Underneath a grapple's body, stones are pressed upward by the closing jaws. Your part keeps them off the cylinder, hoses and links.

Datum: midway between the jaw pivots, which lie at x = ±235 mm; y is up. You fit between two side walls, 382.6 mm apart. A pivot lug's edge stands at x = -180. Hoses hang down to y = -45. On the other side a link eye of 34 mm radius swings on an arm of 79 mm about the pivot at x = 235, from straight below it to 60 degrees toward the middle. It must be covered as far as x = 200 at least. Otherwise stay high, because the space below is for the load.

A block can press with 20 kN close to your free edge beyond the link. Concrete and stone scrape along all day. We need 300 a year.

Scraping stone and a hard push at a free edge both call for wear plate. I take 9.53 at 450 HB. I estimate that the edge yields from about 30 kN, still to be tested; S355 of the same thickness has about a third of the strength and would bend under the 20 kN.

One fold gives the shape. The flat part has its underside at y = -61 and its top at -51.5, which clears the hoses by 6. A plate that stayed flat would foul the link eye, which reaches down to y = -113. So from x = 48 it slopes down 25 degrees to x = 208, and passes the eye with about 12 to spare.

The inside radius of the fold is 36, nearly four thicknesses, because hard plate cracks in a tight bend. The blank is cut by laser and folded on the brake, then welded warm between the walls. It starts 1 from the lug, as a gap for the weld.

The model, in build123d:

```python
"""Belly plate."""

from math import cos, radians, sin, tan
from build123d import *

T10 = 9.53
T13 = 12.7
TORCH_GAP = 1
PIVOT_Y = 235
SIDE_X = 204
BELLY_Z, BELLY_FOLD, BELLY_END, BELLY_SLOPE, BELLY_BEND = -61, 48, 208, 25, 36
PAD_INNER = -55
BELLY_START = -PIVOT_Y - PAD_INNER + TORCH_GAP


def polar(r, angle, about=(0, 0)):
    return about[0] + r * cos(radians(angle)), about[1] + r * sin(radians(angle))


def walk(strip):
    """Point and heading after each step of a bent strip's inner face. A step is a length, or (angle, radius) to the left."""
    poses = [(strip["start"], strip["heading"])]
    for step in strip["steps"]:
        point, heading = poses[-1]
        if isinstance(step, tuple):
            poses.append((polar(step[1], heading + step[0] - 90, polar(step[1], heading + 90, point)), heading + step[0]))
        else:
            poses.append((polar(step, heading, point), heading))
    return poses


def section(strip):
    """The section of a bent strip."""
    poses = walk(strip)
    with BuildSketch() as sketch:
        with BuildLine():
            for out in (0, strip["t"]):
                for step, (a, ha), (b, hb) in zip(strip["steps"], poses, poses[1:]):
                    ends = polar(out, ha - 90, a), polar(out, hb - 90, b)
                    if isinstance(step, tuple):
                        ThreePointArc(ends[0], polar(step[1] + out, (ha + hb) / 2 - 90, polar(step[1], ha + 90, a)), ends[1])
                    else:
                        Line(*ends)
            for point, heading in (poses[0], poses[-1]):
                Line(point, polar(strip["t"], heading - 90, point))
        make_face()
    return sketch.sketch


BELLY_SET_BACK = BELLY_BEND * tan(radians(BELLY_SLOPE / 2))
BELLY_RAMP = (BELLY_END - BELLY_FOLD) / cos(radians(BELLY_SLOPE))
BELLY_STRIP = dict(start=polar(BELLY_RAMP, -BELLY_SLOPE, (BELLY_FOLD, BELLY_Z)), heading=180 - BELLY_SLOPE, t=T10,
                   steps=[BELLY_RAMP - BELLY_SET_BACK, (BELLY_SLOPE, BELLY_BEND), BELLY_FOLD - BELLY_START - BELLY_SET_BACK])

with BuildPart() as part:
    extrude(section(BELLY_STRIP), amount=SIDE_X - T13, both=True)

result = part.part
```
